The middle piece of each canopy rail bridges two tubes whose reduced ends face each other. Measured from the middle of the bay, the tips lie 448.4 mm to either side. Each spigot is 48.15 mm in diameter and 65 mm long, then widens over 8 mm to a 50.8 mm tube, and has two opposite dimples that measure 49.09 mm across. The joints should be flush outside and go together by hand, with a 0.07 mm coat on every face. A rail spans 2.94 m between connectors and carries up to 250 N of snow, outdoors. Annual quantity: 360,000.

A plain tube is enough, because the neighbours carry the spigots, stops and dimples. I use welded S235 tube, 50.8 x 0.9 mm, sawn square, deburred and powder coated.

Its outside matches the rail. Its 49.0 mm bore clears the spigots by 0.85 mm bare and 0.57 mm coated, and the dimples grip it by 0.09 mm in bare steel.

The length follows from the stops. A 49.0 mm mouth meets the cone 2.6 mm behind the spigot, so each lap is 67.6 mm, and 896.8 + 2 × 67.6 gives 1,032 mm.

At mid-span the rail sees 250 × 2.94 / 8 = 92 N·m, or 53 MPa in this section, and sags about 9 mm. The ends stay square because the whole rim bears on the shoulder.

CAD program (CadQuery, mm):

```python
"""Cross tube, along z from one end; the middle of the bay is at z = 516."""

import cadquery as cq

TUBE_D = 50.8
TUBE_WALL = 0.9
CROSS_L = 1032

result = (
    cq.Workplane("XY")
    .circle(TUBE_D / 2)
    .circle(TUBE_D / 2 - TUBE_WALL)
    .extrude(CROSS_L)
)
```
